- First gear of a steering servo, fixed on the motor's shaft: 2.0 mm, knurled to 2.02 over its last 2.1 mm.
- Drives an aluminium wheel with 48 teeth, module 0.3, 20 degrees, shift -0.4, 1.0 wide, at 9.0 mm centres.
- 30,000 rpm, reversing constantly; 13.7 mN m at stall.
- Heights from the motor's mounting face: the motor's nose ends at 1.1, the wheel's teeth lie at 2.15 to 3.15, the shaft ends at 3.4 and a roof lies at 3.7.
- The motor goes in from below with this gear already on it, through a 4.8 mm bore.
- Greased, 1,500 a year; module 0.3 is our finest hob.

The centres leave 60 - 48 = 12 teeth. So few would be undercut at 20 degrees, so they get a shift of +0.4. The tips are then 4.44 across and pass the 4.8 bore with 0.18 to spare all round.

The tooth force is only 13.7 / 1.8 = 7.6 N, so hardened steel isn't called for. Brass C360 hobs cleanly in these small teeth and runs well in grease against the aluminium wheel.

The wheel needs only 1 mm of face, but the pinion is 2.1 long to use the whole knurl. That length is for grip on the shaft, and it also covers the wheel's end float. About 0.54 mm of brass is left between the 2.0 bore and the tooth roots to take the press fit. One end of the bore is chamfered to start it on the shaft.

CAD program (FreeCAD, mm):

```python
"""Motor pinion; z = 0 is the end flush with the shaft's tip, 3.4 above the motor's mounting face, and +z points down to the motor."""

from math import acos, cos, pi, radians, sin, tan
import FreeCAD as App
import Part
from FreeCAD import Vector

MOTOR_PINION = (0.3, 12, 0.4, 0.02)
PRESSURE_ANGLE = 20
MOTOR_PINION_FACE = 2.1
SMALL_BREAK = 0.1
MOTOR_SHAFT_D = 2


def tip_d(gear):
    module, teeth, shift, _ = gear
    return module * (teeth + 2 + 2 * shift)


def gear_outline(gear):
    """Involute spur teeth, the first one on +X."""
    module, teeth, shift, thinning = gear
    alpha, pitch_r, tip_r = radians(PRESSURE_ANGLE), module * teeth / 2, tip_d(gear) / 2
    base_r, root_r = pitch_r * cos(alpha), tip_r - 2.25 * module
    thick = module * (pi / 2 + 2 * shift * tan(alpha)) - thinning

    def flank(r, tooth, side):
        roll = acos(min(base_r / r, 1))
        angle = 2 * pi * tooth / teeth + side * (thick / (2 * pitch_r) + tan(alpha) - alpha - tan(roll) + roll)
        return Vector(r * cos(angle), r * sin(angle), 0)

    start_r = max(base_r, root_r)
    radii = (start_r, (3 * start_r + 2 * tip_r) / 5, tip_r)
    edges = []
    for k in range(teeth):
        rise, fall = [flank(r, k, -1) for r in radii], [flank(r, k, 1) for r in reversed(radii)]
        if root_r < base_r:
            edges.append(Part.makeLine(flank(root_r, k, -1), rise[0]))
        edges += [Part.Arc(*rise).toShape(), Part.makeLine(rise[-1], fall[0]), Part.Arc(*fall).toShape()]
        if root_r < base_r:
            edges.append(Part.makeLine(fall[-1], flank(root_r, k, 1)))
        edges.append(Part.makeLine(flank(root_r, k, 1), flank(root_r, k + 1, -1)))
    return Part.Face(Part.Wire(edges))


gear = MOTOR_PINION
face = MOTOR_PINION_FACE
bore = MOTOR_SHAFT_D

pinion = gear_outline(gear).extrude(Vector(0, 0, face))
pinion = pinion.cut(Part.makeCylinder(bore / 2, face))
pinion = pinion.cut(Part.makeCone(bore / 2, bore / 2 + SMALL_BREAK, SMALL_BREAK, Vector(0, 0, face - SMALL_BREAK)))

result = pinion
Part.show(result)
```
